Design the main tube of a small 4-power telescope that screws into a sextant.

- Datum: the face that stops against the eye side of the sextant's ring. The ring is 4.5 mm thick, 27 mm in diameter and threaded M21 × 0.75.
- Front: takes a lens cell with an M18 × 0.5 outside thread 4.5 mm long and a 20 mm rim.
- Rear: a draw tube 17.46 mm in diameter slides in to focus, held by a thin felt band. Its 20.6 mm bead stops on the tube's end.
- A distant horizon is sharp when bead and cell shoulder are about 73.8 mm apart. At least 4 mm of further inward travel is needed for other eyes.
- Stray light inside must be suppressed.
- Screwed in and out by wet fingers, in salt spray.
- 200 a year.

Focus sets the length. For 4 mm of travel inward the tube may be at most 69.8 mm long; I make it 67.2 mm, which gives 6.6 mm.

It is turned from brass bar, 19.5 mm outside and 17.5 mm inside. The 1 mm wall is light but firm enough for soft jaws. The bore leaves the draw tube 0.04 mm, and the felt takes up the rest. At the front the bore opens into an M18 × 0.5 thread 6 mm deep, longer than the cell's stud, so the cell stops on its rim. The wall there is 0.75 mm, the thinnest place.

The collar stands 28.7 mm from the rear end. A 24.5 mm flange stops on the ring, and 6.5 mm of M21 thread with a relief at the shoulder passes through it. Wet fingers turn the tube by the flange's rim, which is 4 mm wide and has a straight knurl of 64 grooves, 0.5 mm deep. A smooth rim only 0.4 mm wide, with the rounded slope close behind it, would give them too little hold. The extra width lies towards the eye, so the stop face stays where it is, and the grooves run out on the slope. The inside is matt black, the outside varnished. Paint about 0.02 mm thick would use up the draw tube's 0.04 mm, so the black in the bore must be a chemical one.

CAD program (CadQuery, mm):

```python
"""Telescope body. The front points to +z; the brief's datum, the flange's stop face, is at z = 33, and the rear end at z = 4.3."""

import cadquery as cq

PITCH = 0.75
RING_THREAD = 21
TUBE_D, TUBE_BORE, FLANGE_D, SHOULDER, EYE_THREAD, EYE_L = 19.5, 17.5, 24.5, 33, 18, 4.3  # z runs from the eye
TELESCOPE_L = 71.5
THREAD_TOP = SHOULDER + 6.5
CELL_SOCKET = 6
RIM_W, KNURLS, KNURL_DEPTH = 4, 64, 0.5  # the flange's rim and its grooves, for wet fingers

# outside thread: relief, crest and chamfer
relief = max(1.1, 1.6 * PITCH)
depth = 0.7 * PITCH
root = RING_THREAD - 2 * depth

result = (
    cq.Workplane("XZ")
    .moveTo(TUBE_BORE / 2, EYE_L)
    .lineTo(TUBE_D / 2, EYE_L)
    # the bead, flange and M21 x 0.75 thread by which a tube screws into the ring
    .lineTo(TUBE_D / 2, SHOULDER - RIM_W - 3.8)
    .lineTo(20.3 / 2, SHOULDER - RIM_W - 3.4)
    .lineTo(20.3 / 2, SHOULDER - RIM_W - 2.6)
    .radiusArc((FLANGE_D / 2, SHOULDER - RIM_W), -3.5)
    .lineTo(FLANGE_D / 2, SHOULDER)
    .lineTo(root / 2, SHOULDER)
    .lineTo(root / 2, SHOULDER + relief)
    .lineTo(RING_THREAD / 2, SHOULDER + relief)
    .lineTo(RING_THREAD / 2, THREAD_TOP - depth)
    .lineTo(root / 2, THREAD_TOP)
    .lineTo(TUBE_D / 2, THREAD_TOP)
    .lineTo(TUBE_D / 2, TELESCOPE_L)
    .lineTo(EYE_THREAD / 2, TELESCOPE_L)
    .lineTo(EYE_THREAD / 2, TELESCOPE_L - CELL_SOCKET)
    .lineTo(TUBE_BORE / 2, TELESCOPE_L - CELL_SOCKET)
    .close()
    .revolve(360, (0, 0, 0), (0, 1, 0))
)

# straight knurl: 90 degree grooves that run out on the slope behind the rim
knurl = (
    cq.Workplane("XY", origin=(0, 0, SHOULDER - RIM_W - 2))
    .polarArray(FLANGE_D / 2, 0, 360, KNURLS)
    .polygon(4, 2 * KNURL_DEPTH)
    .extrude(RIM_W + 3)
)
result = result.cut(knurl)
```
